Room light must not enter a dark measuring chamber where single photons are counted. The chamber's front wall has an opening 148 x 31 mm with 4 mm corners, through which a drawer passes. A lug of the wall, 8 x 11 mm, fills the upper right corner, seen from the front. Facing the wall, 2.0 mm in front of it, stands the rim of a moulded collar. The rim follows the same opening, but not the lug, and is about 2.5 mm wide. This part closes the gap between the two all the way round. A steel frame lies in the same gap, and its own opening is 166 x 49 mm about the same centre. The joint is closed once at assembly and then stays still, at up to 45 °C. 1,000 are needed a year.

The gap is flat and static, and it varies with a moulding, so soft black foam suits it better than a hard gasket. The ring is die cut from 3 mm sheet and squeezed to 2 mm. That third of squeeze still leaves contact if the collar stands a few tenths back.

The inner edge follows the 148 x 31 mm opening, so nothing hangs into the drawer's way. The band is 6 mm wide. The collar's 2.5 mm rim lands on its inner half, and the rest allows for the collar sitting off centre. Outside, 3 mm remains to the steel frame, so the foam is not pinched under it. The outer corners have a 10 mm radius, which keeps the band even round the bends.

The model, in FreeCAD:

```python
"""Slot seal, lying flat: x across from the opening's middle, y up from the bench on which the instrument stands, z forward from the wall."""

import FreeCAD as App
import Part
from FreeCAD import Vector

SLOT_W, SLOT_ZS = 148, (61, 92)  # the drawer's way out
SEAL_T = 3


def span(size, middle=0):
    return middle - size / 2, middle + size / 2


def oblong(xs, ys, height, r, inset=0):
    (x0, x1), (y0, y1) = (xs[0] + inset, xs[1] - inset), (ys[0] + inset, ys[1] - inset)
    box = Part.makeBox(x1 - x0, y1 - y0, height, Vector(x0, y0, 0))
    upright = [e for e in box.Edges if e.BoundBox.ZLength > height / 2]
    return box.makeFillet(r - inset, upright)


def slot(inset=0):
    return oblong(span(SLOT_W), SLOT_ZS, SEAL_T, 4, inset)


part = slot(-6).cut(slot())

result = part.removeSplitter()
Part.show(result)
```
